A clear polypropylene sample tube needs a screw closure that gloved fingers can work. Five million are needed each year, with little money for extra parts. All heights run from the tube's flat rim.

What the tube offers:
- a bore of 15.07 mm at the rim, narrowing evenly to 14.47 mm at 3 mm down;
- a neck 16.5 mm outside, with a right-hand thread of 17.5 mm, two starts and 1.5 mm pitch, from 1.5 to 5.25 mm down;
- a collar whose top lies 11.2 mm down, which the closure must not touch.

What the closure must do:
- hold 95 kPa from inside, a lift of about 16 N;
- close at 0.4 N·m and open at no more;
- stay within 23 mm diameter;
- spin with the tube at 20,000 g;
- touch the sample with nothing but inert, smooth material;
- survive radiation sterilising, −86 °C, and 121 °C when loose.

With little money for extra parts, the seal is moulded into the cap itself. Medical polypropylene in a radiation-stable grade suits the sample and the temperatures. The cap is injection moulded on a core that unscrews.

A hollow plug, 0.6 mm thick, measures 14.8 mm at its sealing edge, 2.35 mm below the rim. The bore is 14.6 mm there, so the plug is squeezed by 0.2 mm, and pressure from inside pushes it tighter. It narrows from its root to draw from the core. A ridge 0.15 mm high lands on the rim as stop and second seal.

The lip ends 10.3 mm down, 0.9 mm clear of the collar, and is the widest point at 20.6 mm. At 20,000 g the cap's 1.1 g presses on the rim with 220 N, which is to be tested.

Forty-four shallow ribs give the fingers a hold. The gate pip lies sunk in a dimple, and a swell beneath keeps the top 1.3 mm thick there.

The model, in FreeCAD:

```python
"""Cap, open end down. Z runs up from the lip's lower end, 10.3 mm below the tube's rim.

flange_z, floor_z, rim_z, cap_z, thread_top and thread_bottom run up from the tube's foot instead.
"""

import math
import FreeCAD as App
import Part
from FreeCAD import Vector

draft_angle = 0.5
edge = 0.2
gate_d, pip_h = 0.8, 0.15  # the pip that a gate leaves
barrel_d, foot_d = 16, 15.2  # as 16x100 tubes, for rack holes of 16.3 to 17.5
wall = 1.2  # at the floor, where spinning loads it most; the bore's draft thins it to 0.85 at the flange
flange_z = 90.8
floor_z = 10
neck_d, rim_z = 16.5, 103.6
seat_h, seat_w = 3, 0.3  # the mouth flares into a cone seat, which also leads the plug in
thread_d, pitch, starts = 17.5, 1.5, 2
turns = 1.25
pilot_h = 1.5  # plain neck above the thread
cap_z, cap_h = 93.3, 11.8
lip_d, lip_h = 20.6, 1.4
grip_d, shoulder_r = 20.2, 1.1
ribs, rib_h, rib_r, groove_d = 44, 0.3, 0.3, 0.9
panel_d, panel_depth = 15.8, 0.05
ring_w, ring_depth = 1.2, 0.2
dimple_d, dimple_depth = 3.2, 0.4
mouth_d = 17.9
plug_h, plug_wall = 3, 0.6
nose_h, nose_w = 0.5, 0.2  # the plug's chamfered end; it seals where that begins
plug_squeeze = 0.2  # on the diameter; plug and seat are each held to 0.05
ridge_w, ridge_h = 0.4, 0.15  # second seal, on the rim
lean = math.tan(math.radians(draft_angle))
taper = (barrel_d - foot_d) / 2 / flange_z
floor_r = foot_d / 2 + taper * floor_z - wall
bore_r = floor_r + lean * (rim_z - seat_h - floor_z)
mouth_r, seat_slope = bore_r + seat_w, seat_w / seat_h
seal_r = mouth_r - seat_slope * (plug_h - nose_h - ridge_h) + plug_squeeze / 2
panel_z = cap_h - panel_depth
pip_z = panel_z - dimple_depth + pip_h
lead = pitch * starts
thread_top = rim_z - pilot_h
thread_bottom = thread_top - turns * lead


def grip_outline(z):
    """Outline of the ribbed grip at height z; the draft changes the arcs' radii, not their centres."""
    inset = (z - lip_h) * lean
    groove = Vector((grip_d + groove_d) / 2 - rib_h, 0, z)
    round_at, reach = grip_d / 2 - rib_r, groove_d / 2 + rib_r
    angle = math.acos((groove.x**2 + round_at**2 - reach**2) / (2 * groove.x * round_at))
    outward = Vector(math.cos(angle), math.sin(angle), 0)
    centre = outward * round_at + Vector(0, 0, z)
    inward = (groove - centre).normalize()
    # Rounded corner of a rib, from the groove to the crest
    corner = [centre + d * (rib_r - inset) for d in (inward, (inward + outward).normalize(), outward)]
    bottom = groove - Vector(groove_d / 2 + inset, 0, 0)
    crest_r, half = grip_d / 2 - inset, math.pi / ribs
    crest = Vector(crest_r * math.cos(half), crest_r * math.sin(half), z)
    rib = [Vector(p.x, -p.y, p.z) for p in reversed(corner)] + [bottom] + corner + [crest]
    points = []
    for i in range(ribs):
        turn = App.Rotation(Vector(0, 0, 1), 360 / ribs * i)
        points += [turn.multVec(p) for p in rib]
    points.append(points[0])
    return Part.Wire([Part.Arc(*points[i:i + 3]).toShape() for i in range(0, len(points) - 1, 2)])


def rising_arc(start, end):
    """Arc in the XZ plane that leaves start along +X."""
    w, h = end.x - start.x, end.z - start.z
    radius, half = (w**2 + h**2) / (2 * h), math.atan2(h, w)
    middle = start + Vector(radius * math.sin(half), 0, radius * (1 - math.cos(half)))
    return Part.Arc(start, middle, end)


def corner_arc(before, corner, after, radius):
    """Arc that rounds the corner between two lines."""
    a, b = (before - corner).normalize(), (after - corner).normalize()
    half = a.getAngle(b) / 2
    length = radius / math.tan(half)
    middle = corner + (a + b).normalize() * (radius / math.sin(half) - radius)
    return Part.Arc(corner + a * length, middle, corner + b * length)


def revolved(*pieces):
    return Part.Face(Part.Wire(list(pieces))).revolve(Vector(0, 0, 0), Vector(0, 0, 1), 360)


ceiling, thread_start = rim_z + ridge_h - cap_z, thread_bottom - cap_z
plug_z = ceiling - plug_h
plug_root = (Vector(seal_r - plug_wall - plug_h * lean, 0, ceiling),
             Vector(seal_r + (plug_h - nose_h) * lean, 0, ceiling))
ridge_r = (mouth_r + neck_d / 2) / 2

# Ribbed grip
grip = Part.makeLoft([grip_outline(lip_h), grip_outline(cap_h)], True, True)

# Lip
lip = Part.makeCylinder(lip_d / 2, lip_h)
lip = lip.makeFillet(edge / 2, [e for e in lip.Edges if e.BoundBox.ZMin > lip_h / 2])
cap = grip.fuse(lip).removeSplitter()

# Rounded shoulder, into which the ribs run out
shoulder_x, shoulder_z = grip_d / 2 - shoulder_r, cap_h - shoulder_r
diagonal = shoulder_r * math.sqrt(0.5)
shoulder = Part.Arc(Vector(shoulder_x + shoulder_r, 0, shoulder_z),
                    Vector(shoulder_x + diagonal, 0, shoulder_z + diagonal),
                    Vector(shoulder_x, 0, cap_h))
cap = cap.cut(revolved(
    shoulder.toShape(),
    Part.makePolygon([
        shoulder.EndPoint,
        Vector(shoulder_x, 0, shoulder_z + 2 * shoulder_r),
        Vector(shoulder_x + 2 * shoulder_r, 0, shoulder_z + 2 * shoulder_r),
        Vector(shoulder_x + 2 * shoulder_r, 0, shoulder_z),
        shoulder.StartPoint,
    ]),
))

# Top panel with its ring, and the dimple in which the gate pip lies sunk
ring = Part.Arc(Vector((panel_d + ring_w) / 2, 0, cap_h), Vector(panel_d / 2, 0, cap_h - ring_depth),
                Vector((panel_d - ring_w) / 2, 0, panel_z))
dimple = rising_arc(Vector(gate_d / 2, 0, panel_z - dimple_depth), Vector(dimple_d / 2, 0, panel_z))
cap = cap.cut(revolved(
    ring.toShape(),
    Part.makePolygon([ring.EndPoint, dimple.EndPoint]),
    dimple.toShape(),
    Part.makePolygon([
        dimple.StartPoint,
        Vector(gate_d / 2, 0, pip_z),
        Vector(0, 0, pip_z),
        Vector(0, 0, cap_h),
        ring.StartPoint,
    ]),
))

# Inside
# A swell under the dimple keeps the top's full thickness at the gate
swell = rising_arc(Vector(0, 0, ceiling - dimple_depth), Vector(dimple_d, 0, ceiling))
# Sealing plug: it narrows all the way from its root, so that it draws from the core
plug = [Vector(seal_r - plug_wall, 0, plug_z), Vector(seal_r - nose_w, 0, plug_z), Vector(seal_r, 0, plug_z + nose_h)]
# Ridge that lands on the rim
ridge = Part.Arc(Vector(ridge_r - ridge_w / 2, 0, ceiling), Vector(ridge_r, 0, ceiling - ridge_h),
                 Vector(ridge_r + ridge_w / 2, 0, ceiling))
# Thread and mouth
thread = [Vector(thread_d / 2, 0, ceiling), Vector(thread_d / 2, 0, thread_start)]
inner_root = corner_arc(swell.EndPoint, plug_root[0], plug[0], 2 * edge)
outer_root = corner_arc(plug[-1], plug_root[1], ridge.StartPoint, edge)
thread_root = corner_arc(ridge.EndPoint, thread[0], thread[1], 2 * edge)
cap = cap.cut(revolved(
    swell.toShape(),
    Part.makePolygon([swell.EndPoint, inner_root.StartPoint]),
    inner_root.toShape(),
    Part.makePolygon([inner_root.EndPoint] + plug + [outer_root.StartPoint]),
    outer_root.toShape(),
    Part.makePolygon([outer_root.EndPoint, ridge.StartPoint]),
    ridge.toShape(),
    Part.makePolygon([ridge.EndPoint, thread_root.StartPoint]),
    thread_root.toShape(),
    Part.makePolygon([
        thread_root.EndPoint,
        thread[1],
        Vector(mouth_d / 2, 0, 0),
        Vector(0, 0, 0),
        swell.StartPoint,
    ]),
))

result = cap
Part.show(result)
```
